This plate closes the top of a survey drone's body and carries its battery cover and aerials. Datum: body centre, x aft, y right, mm.

- Needed: 50 a year, outdoors.
- Arm blocks, 40 wide, on the 45° lines, with a step from 180: M3 at 152.5 and 174.5 along, ±15.5 across. Arms lift 65 N, 550 out; legs land with 177 N, 252 out.
- Leg blocks, M3: (±48, ±94), (±48, ±118).
- Spacers, M3: (-195, ±30), (-155, ±66), (176, ±70), (227, ±32).
- Mast brackets, M3: (160, ±7.5), (204, ±7.5).
- Stalk feet, M3: (-188, ±13), (222, ±13).
- Leads in 10 mm bushes: x -188, 182 and 222, y 0.
- Battery socket, 10.5 x 21.5, rises through at (143, 0).
- Removable cover, 206 x 90, centred at (3, 0), opened often from above to reach the electronics. M3 at x -83, -23, 29, 89 with y ±40.5, and at (-94.5, 0), (100.5, 0).

The cover asks for the largest possible hole in a plate that must still tie four arms together. I cut an opening of 182 x 70 mm with 8 mm corners. The cover then laps it by 12 mm at the ends and 10 mm at the sides, and its screws carry shear across the gap.

Those ten screws are opened often and have no access from below, so their holes are drilled 4.2 mm for steel clinch nuts. The nuts lie at least 5.5 mm from the opening's edges. With a 6.3 mm head, at least 2.35 mm of metal remains beside each.

The sheet is 2 mm 6061-T6, laser-cut and anodised, and soft enough for the nuts to press in. Ears 42 mm wide run to 179 mm on the 45° lines and cover the arm blocks up to their step. The socket's opening is 12.5 x 23.5 mm, which leaves at least 1 mm all round.

The model, in CadQuery:

```python
"""Top deck."""

import cadquery as cq

ARM_ANGLES = {"front left": 225, "rear left": 315, "rear right": 45, "front right": 135}
M3_CLEAR = 3.4
CLINCH_HOLE = 4.2
PLATE = 2
NOSE_X, TAIL_X, SIDE_Y = -203, 235, 126
HULL = [(NOSE_X, 40), (-124.5, 99), (-98, SIDE_Y), (101, SIDE_Y), (TAIL_X, 43)]  # right half
HULL_R = 8
EAR_END, EAR_WIDE, EAR_R = 179, 42, 2
LEG_SCREW_X, LEG_SCREW_Y = 48, (94, 118)
LEG_HOLES = [(i * LEG_SCREW_X, j * y) for j in (1, -1) for i in (1, -1) for y in LEG_SCREW_Y]
END_SPACERS = [(x, j * y) for x, y in [(-195, 30), (-155, 66), (176, 70), (227, 32)] for j in (1, -1)]
ROOT_SCREWS = [(x, y) for x in (152.5, 174.5) for y in (15.5, -15.5)]
BATTERY_X = 3
HATCH_OPENING = (182, 70, 8)
HATCH_SCREWS = [(x, j * 40.5) for x in (-86, -26, 26, 86) for j in (1, -1)] + [(-97.5, 0), (97.5, 0)]
XT90_X = 143
XT90 = (10.5, 21.5)
MAST_X = 182
COAX_HOLE = 10
POST = 25
ANGLE_HOLE = 9.5
ANGLE_Y = 7.5
NOSE_STALK_X = -188
TAIL_STALK_X = 222
STALK_SCREW_Y = 13
ARM_TURNS = [cq.Location((0, 0, 0), (0, 0, 1), a) for a in ARM_ANGLES.values()]
ROOT_HOLES = [(turn * cq.Location((x, y, 0))).toTuple()[0][:2] for turn in ARM_TURNS for x, y in ROOT_SCREWS]
FRAME_HOLES = ROOT_HOLES + LEG_HOLES + END_SPACERS
ANGLE_HOLES = [(MAST_X + i * (POST / 2 + ANGLE_HOLE), j * ANGLE_Y) for i in (1, -1) for j in (1, -1)]
STALK_HOLES = [(x, j * STALK_SCREW_Y) for x in (NOSE_STALK_X, TAIL_STALK_X) for j in (1, -1)]
COAX_HOLES = [(x, 0) for x in (NOSE_STALK_X, MAST_X, TAIL_STALK_X)]
HATCH_HOLES = [(BATTERY_X + x, y) for x, y in HATCH_SCREWS]


def hull_plate():
    return (
        cq.Workplane("XY")
        .polyline([(x, -y) for x, y in HULL] + HULL[::-1])
        .close()
        .extrude(PLATE)
        .edges("|Z")
        .edges("<X or >X")
        .fillet(HULL_R)
    )


def eared_plate():
    ears = (
        cq.Workplane("XY")
        .polarArray(EAR_END - EAR_WIDE / 2, 45, 360, 4)
        .rect(EAR_WIDE, EAR_WIDE)
        .extrude(PLATE)
    )
    return (
        hull_plate()
        .union(ears)
        .edges("|Z")
        .filter(lambda e: NOSE_X + 2 * HULL_R < e.Center().x < TAIL_X - 2 * HULL_R)
        .fillet(EAR_R)
    )


def opening(x, length, width, radius):
    return (
        cq.Workplane("XY", origin=(x, 0, 0))
        .rect(length, width)
        .extrude(PLATE)
        .edges("|Z")
        .fillet(radius)
    )


deck = (
    eared_plate()
    .cut(opening(XT90_X, XT90[0] + 2, XT90[1] + 2, 2))
    .cut(opening(BATTERY_X, *HATCH_OPENING))
    .faces(">Z")
    .workplane(origin=(0, 0, PLATE))
    .pushPoints(FRAME_HOLES + ANGLE_HOLES + STALK_HOLES)
    .hole(M3_CLEAR)
    .faces(">Z")
    .workplane(origin=(0, 0, PLATE))
    .pushPoints(HATCH_HOLES)
    .hole(CLINCH_HOLE)
    .faces(">Z")
    .workplane(origin=(0, 0, PLATE))
    .pushPoints(COAX_HOLES)
    .hole(COAX_HOLE)
)

result = deck
```
